First gear of a hand-cranked blower, 200,000 a year. It takes a plug-in crank and drives a pinion 4.25 times as fast. Z runs along its axis, outward.

- Pinion: glass-filled nylon, 8 teeth, module 0.8, 25°, shift +0.3 module, 16.8 mm away, Z 11.8 to 22.8, drafted 0.6° and fullest at Z 11.8.
- Casing: blind bore 5.2 mm at its mouth, narrowing 0.6° per side, floor Z 6.8, mouth Z 12.2. The chamber wall passes 14.46 mm from the axis.
- Cover: bore 10.8 mm, Z 24.5 to 27.5.
- Crank: 6 mm square peg, 10 mm long, tapering 0.6° per side. Its shoulder seats at Z 28.2. Each face has a notch 0.46 mm deep starting at Z 19.3.

The crank must stay in by itself and come out with a pull of about 20 N. A jam brings 1,200 N mm, with 100 N on the inner bearing and 130 N on the outer.

Ratio and centre distance give 34 teeth of module 0.8. Shifted by -0.3 module, they clear the chamber wall by 0.29 mm. The face is 10 mm wide for the 88 N that a jam brings. The teeth are fullest toward the cover, opposite to the pinion's draft.

A 5 mm journal runs in the casing and a 10.6 mm hub in the cover, each with 0.2 mm of play. The journal's end and a shoulder at Z 24.3 limit the float.

The square socket is 6.15 mm at its mouth and 12 mm deep. Slots free two tongues in its wall, with 0.43 mm barbs. The slots' draft leaves the tongues 2.2 mm wide and 1.09 mm thick. Bending one by 0.36 mm takes about 6.5 N, and the 53° ramp turns that into some 13 N of pull, or nearly 27 N for both. That is a third over the 20 N asked. Before the mould is cut, the slots' faces behind the tongues must move in by 0.1 mm: at 0.99 mm thick, the tongues let go at about 20 N.

Acetal suits the springs, the bearings and a nylon mate. The wheel is hollowed to a 1.8 mm web. The slots open through its underside, so the mould needs no slides.

The part in CadQuery (millimetres):

```python
"""Crank gear."""

from math import acos, atan2, copysign, cos, degrees, hypot, pi, radians, sin, sqrt, tan
import cadquery as cq

WALL, DRAFT, PIN_DRAFT = 2, 1, 0.6
PLAY, FLOAT = 0.2, 0.3  # loose fits, and half the room under the gears
COVER_Z = 26.5
FIRST_MODULE = 0.8
FIRST_ANGLE = 25
CRANK_TEETH = 34
GEAR_Z = 12.8
GEAR_W = 10
WHEEL_Z = 7.4
SHIFT, PINION_ADDENDUM, WHEEL_ADDENDUM, TIP_ROOM, ROOT_ROUND = 0.3, 0.95, 1.08, 0.2, 0.35  # in modules
BACKLASH = 0.1
WEB = 1.8
GEAR_RIM = 1.8
HUB_D, HUB_Z = 10.6, 28.2
JOURNAL_D, JOURNAL_CORE_D = 5, 2  # the crank gear's inner end, in the casing's blind bore
PEG = 6
PEG_PLAY = 0.15
SOCKET_L = 12
LATCH_W, LATCH_T, LATCH_GAP, WINDOW_R = 2, 1, 1, 6.6  # two spring tongues in the socket's wall
BARB = 0.45
LATCH_Z = 19.2
LEAD_IN = 30
LET_GO = 53


def polar(r, angle):
    return r * cos(radians(angle)), r * sin(radians(angle))


FLOOR_Z = GEAR_Z - 2 * FLOAT
PIT_Z = WHEEL_Z - 2 * FLOAT
JOURNAL_Z, SHOULDER_Z = PIT_Z + PLAY, COVER_Z - WALL - PLAY  # the crank gear's thrust faces
COMPOUND_TOP = GEAR_Z + GEAR_W


def cone(d, z0, z1, draft=DRAFT, edge=0):
    """A boss or hole of diameter d at z0 that narrows by its draft toward z1, where its edge may be rounded."""
    height = abs(z1 - z0)
    boss = cq.Workplane(
        obj=cq.Solid.makeCone(
            d / 2, d / 2 - height * tan(radians(draft)), height, cq.Vector(0, 0, z0), cq.Vector(0, 0, z1 - z0)
        )
    )
    if edge:
        boss = boss.faces(cq.selectors.NearestToPointSelector((0, 0, z1))).edges().fillet(edge)
    return boss


def gear_outline(module, teeth, pressure_angle, fuller=0):
    """The first tooth lies on +X. Wheels are shifted in and give the backlash. fuller grows the outline all round."""
    alpha, pitch = radians(pressure_angle), module * teeth / 2
    base, tip = pitch * cos(alpha), pitch + module * (WHEEL_ADDENDUM - SHIFT) + fuller
    root = tip - module * (PINION_ADDENDUM + WHEEL_ADDENDUM + TIP_ROOM)
    thickness = module * (pi / 2 - 2 * SHIFT * tan(alpha)) - BACKLASH + 2 * fuller / cos(alpha)
    half = thickness / (2 * pitch) + tan(alpha) - alpha  # half the tooth's angle at the base circle

    # the root's rounding touches the root circle and, at radius start, the involute
    rounding = ROOT_ROUND * module
    reach = sqrt((root + rounding) ** 2 - base**2)
    start = hypot(base, reach - rounding)
    normal = half - (reach - rounding) / base
    centre = normal + atan2(reach, base)
    middle = (centre + normal) / 2 + 5 * pi / 4
    x = (root + rounding) * cos(centre) + rounding * cos(middle)
    y = (root + rounding) * sin(centre) + rounding * sin(middle)
    round_r, round_angle = hypot(x, y), degrees(atan2(y, x))
    root_angle = degrees(centre)

    def flank(r, side, turn):
        roll = acos(base / r)
        return polar(r, turn + side * degrees(half - tan(roll) + roll))

    radii = [start + (tip - start) * k / 5 for k in range(6)]
    outline = cq.Workplane().moveTo(*polar(root, -root_angle))
    for tooth in range(teeth):
        turn = 360 * tooth / teeth
        outline = (
            outline.threePointArc(polar(round_r, turn - round_angle), flank(start, -1, turn))
            .spline([flank(r, -1, turn) for r in radii[1:]], includeCurrent=True)
            .lineTo(*flank(tip, 1, turn))
            .spline([flank(r, 1, turn) for r in radii[-2::-1]], includeCurrent=True)
            .threePointArc(polar(round_r, turn + round_angle), polar(root, turn + root_angle))
            .threePointArc(polar(root, turn + 180 / teeth), polar(root, turn + 360 / teeth - root_angle))
        )
    return outline.close().val()


def wide_teeth(teeth, z0, z1):
    """Teeth of the first stage, true at mid-face and drafted from z0 to z1; its two gears lean opposite ways, so that their flanks lie parallel."""
    lean = copysign(tan(radians(PIN_DRAFT)), z1 - z0)
    outlines = [
        gear_outline(FIRST_MODULE, teeth, FIRST_ANGLE, (GEAR_Z + GEAR_W / 2 - z) * lean).moved(
            cq.Location(cq.Vector(0, 0, z))
        )
        for z in (z0, z1)
    ]
    return cq.Workplane(obj=cq.Solid.makeLoft(outlines, True))


def recess(module, teeth, z0, z1):
    """The hollow inside a wheel's rim, from its open side to its web."""
    root_d = module * (teeth - 2 * (SHIFT + PINION_ADDENDUM + TIP_ROOM))
    return cone(root_d - 2 * GEAR_RIM, z0, z1, edge=0.6)


def barbs(depth, width):
    """The barbs on the socket's tongues."""
    tip_z = LATCH_Z + depth / tan(radians(LET_GO))
    return (
        cq.Workplane("XZ")
        .polyline([(PEG / 2, LATCH_Z), (PEG / 2, tip_z + depth / tan(radians(LEAD_IN))), (PEG / 2 - depth, tip_z)])
        .close()
        .extrude(width / 2, both=True)
        .mirror("YZ", union=True)
    )


def latch_windows(top):
    """The slots that free the two tongues, cleared up to top under their barbs. They open to the gear's underside, outside the journal."""
    slots = (
        cq.Sketch()
        .rect(2 * WINDOW_R, LATCH_W + 2 * LATCH_GAP)
        .rect(PEG + 2 * LATCH_T, LATCH_W, mode="s")
        .rect(PEG - 2 * BARB, 2 * WINDOW_R, mode="s")
    )
    clearance = (
        cq.Sketch()
        .rect(PEG + 4 * LATCH_T, LATCH_W + 2 * PLAY)
        .rect(PEG - 2 * BARB, 2 * WINDOW_R, mode="s")
    )
    floor = cq.Workplane("XY", origin=(0, 0, FLOOR_Z))
    windows = floor.placeSketch(slots).extrude(SHOULDER_Z - FLOOR_Z, combine=False, taper=PIN_DRAFT)
    return windows.union(floor.placeSketch(clearance).extrude(top - FLOOR_Z, combine=False))


hub = cq.Workplane("XY", origin=(0, 0, GEAR_Z)).circle(HUB_D / 2).extrude(HUB_Z - GEAR_Z)
socket = (
    cq.Workplane("XY", origin=(0, 0, HUB_Z))
    .placeSketch(cq.Sketch().rect(PEG + PEG_PLAY, PEG + PEG_PLAY).vertices().fillet(0.3).reset())
    .extrude(-SOCKET_L, taper=PIN_DRAFT)
)

gear = (
    wide_teeth(CRANK_TEETH, COMPOUND_TOP, GEAR_Z)
    .cut(recess(FIRST_MODULE, CRANK_TEETH, COMPOUND_TOP, GEAR_Z + WEB))
    .union(hub)
    .union(cone(HUB_D + WEB, GEAR_Z, SHOULDER_Z))
    .union(cone(JOURNAL_D, GEAR_Z, JOURNAL_Z, PIN_DRAFT, edge=0.3))
)
# the root of the journal
gear = gear.edges(
    cq.selectors.BoxSelector(
        (-JOURNAL_D, -JOURNAL_D, GEAR_Z - 0.1), (JOURNAL_D, JOURNAL_D, GEAR_Z + 0.1), boundingbox=True
    )
).fillet(0.6)
gear = (
    gear.cut(socket)
    .cut(cone(JOURNAL_CORE_D, HUB_Z - SOCKET_L, JOURNAL_Z + WALL))
    .cut(latch_windows(LATCH_Z))
    .union(barbs(BARB, LATCH_W))
)

result = gear
```
